In a robot's wrist, short cross shafts each join a bevel gear inside to a spur gear outside. I need the sleeve that holds such a shaft, one design for all three places, so 30 a year. Measure along the shaft from the bevel gears' common apex.

The housing has a 60 mm bore, a seat face at 70 and, above it, room 86 across; three M5 threads lie on a 72 mm circle. The bevel gear's hub ends at 30, and the spur gear begins at 84. The shaft runs in two bearings 6902 (15 x 28 x 7), as far apart as possible, and is 18 across between them.

In one place the sleeve's outside also carries a bearing of 60 mm bore, between 37 and 47, with up to 1.7 kN across it. The bevel mesh must be adjustable at assembly. Grease all round.

A flanged sleeve can be built up with its shaft on the bench and slid in as a unit. Shims under the flange then move the bevel gear along its axis and set the mesh. The flange's underside lies at 70.3, and 0.3 mm of shims is the standard pack, which puts the gear at its nominal place; from there it can go 0.3 mm either way. With the underside at 70 the gear would be at that place without shims, so they could draw it out but couldn't bring it in to close a slack mesh.

It is turned from 6061 bar. The body is 59.98 across, a close sliding fit in the housing and in the 60 mm bearing alike, and runs from 30 to 70.3. The flange is 84 across and 7.7 thick. M5 heads on it end at 83, 1 mm below the spur gear, so it can't be thicker.

Each end has a bearing seat 7 deep, and a 24 mm bore joins them. That leaves each outer ring a 2 mm shoulder, and the 18 mm shaft 3 mm of air. Seats at the very ends put the bearings' middles 41 mm apart, the most this length allows.

The wall over the seats is 16 mm, so 1.7 kN from the outer bearing hardly squeezes them.

CAD program (CadQuery, mm):

```python
"""Cartridge. Shims under its flange set the mesh of the bevel gears"""

import cadquery as cq

LEAD_IN = 0.5
BEARING_FIT = 0.01  # k5 in an inner ring, N7 round an outer ring
CLEARANCE = {3: 3.4, 4: 4.5, 5: 5.5, 6: 6.6, 8: 9, 10: 11, 12: 13.5, 16: 17.5}
BEARINGS = {6001: (12, 28, 8), 6204: (20, 47, 14), 6205: (25, 52, 15), 6304: (20, 52, 15), 6805: (25, 37, 7), 6902: (15, 28, 7), 6305: (25, 62, 17), 6812: (60, 78, 10), 7014: (70, 110, 20)}
POCKET_Z = 70
CARTRIDGE_D = 60
CARTRIDGE_PCD = 72
CARTRIDGE_NOSE = 30
SHIMS = 0.3  # the standard pack under the flange; with less, the bevel gear goes in


def outer_seat(number):
    """Diameter and depth of a bearing's seat in its housing."""
    _, outside, width = BEARINGS[number]
    return outside - BEARING_FIT, width


CARTRIDGE_TOP = POCKET_Z + 8
FLANGE_Z = POCKET_Z + SHIMS

outside, width = outer_seat(6902)

# Barrel and flange
part = (
    cq.Workplane("XY", origin=(0, 0, CARTRIDGE_NOSE))
    .circle((CARTRIDGE_D - 0.02) / 2)
    .extrude(FLANGE_Z - CARTRIDGE_NOSE)
    .faces(">Z").workplane()
    .circle(84 / 2)
    .extrude(CARTRIDGE_TOP - FLANGE_Z)
)

# Bore with a bearing seat at each end
part = (
    part
    .faces(">Z").workplane().cboreHole(24, outside, width)
    .faces("<Z").workplane().hole(outside, width)
)

# Lead-ins: flange rim, bore, nose and upper seat
part = (
    part
    .edges("%CIRCLE").edges(cq.selectors.RadiusNthSelector(-1)).chamfer(LEAD_IN)
    .edges("%CIRCLE").edges(cq.selectors.RadiusNthSelector(0)).chamfer(LEAD_IN)
    .faces("<Z").edges().chamfer(LEAD_IN)
    .faces(">Z").edges(cq.selectors.RadiusNthSelector(0)).chamfer(LEAD_IN)
)

# Screw holes in the flange
result = (
    part
    .faces(">Z").workplane(origin=(0, 0, CARTRIDGE_TOP))
    .polarArray(CARTRIDGE_PCD / 2, 0, 360, 3)
    .hole(CLEARANCE[5], 8)
)
```
